The far end of our braking resistor's case needs a closure. The case is an extruded aluminium sleeve whose cavity, 53.6 x 9.5 mm with 0.5 mm corner radii, is open at that end.

During assembly the sleeve stands on a plate with this end down. Your part lies in the opening, and silicone paste is metered onto it from above. The heating element, under 0.1 kg, is then lowered until its central foot, 9 x 5 mm, meets your part. It must stop 0.5 mm inside the sleeve's end face.

Once cured, the silicone seals against dust and water jets, and alone holds the part. Nothing may stand proud of the sleeve. The part has no earth connection, so it must keep 11 mm from live metal, which begins 15 mm inside the end face. The case may reach 200 °C. We build 20,000 resistors a year.

Since the silicone seals, the cap only has to give the paste a floor, stop the foot and stay bonded. A shallow folded tray does that, stamped in a progressive die from 0.5 mm aluminium 5052. At 200 °C it expands almost exactly as the sleeve does, so the bond is little strained.

The sheet's thickness puts the inner face 0.5 mm inside the sleeve, where the foot must stop, with the outside flush. 

The tray measures 52.5 x 9 mm outside. That leaves 0.55 mm at each end and 0.25 mm along each side for silicone.

Four flanges make it 3.5 mm deep. They stand in the silicone, which grips both their faces, and they end 11.5 mm from live metal. Each flange stops 1 mm short of the tray's outer corners, so the bends do not run into each other. The corners stay open and the silicone fills them. Inside radii are one thickness.

The part in CadQuery (millimetres):

```python
"""End cap."""

import cadquery as cq

CAP_W, CAP_H, CAP_DEPTH, CAP_T = 52.5, 9, 3.5, 0.5


def channel(plane, width, depth, t):
    """Section of a folded channel by its outside sizes, standing on its back; inside radii are one thickness."""
    half = width / 2
    r = 2 * t
    return (
        cq.Workplane(plane)
        .moveTo(-half, depth)
        .lineTo(-half, r)
        .tangentArcPoint((-half + r, 0), relative=False)
        .lineTo(half - r, 0)
        .tangentArcPoint((half, r), relative=False)
        .lineTo(half, depth)
        .lineTo(half - t, depth)
        .lineTo(half - t, r)
        .tangentArcPoint((half - r, t), relative=False)
        .lineTo(-half + r, t)
        .tangentArcPoint((-half + t, r), relative=False)
        .lineTo(-half + t, depth)
        .close()
    )


sides = channel("XZ", CAP_H, CAP_DEPTH, CAP_T).extrude(CAP_W / 2 - 2 * CAP_T, both=True)
ends = channel("YZ", CAP_W, CAP_DEPTH, CAP_T).extrude(CAP_H / 2 - 2 * CAP_T, both=True)

result = sides.union(ends)
```
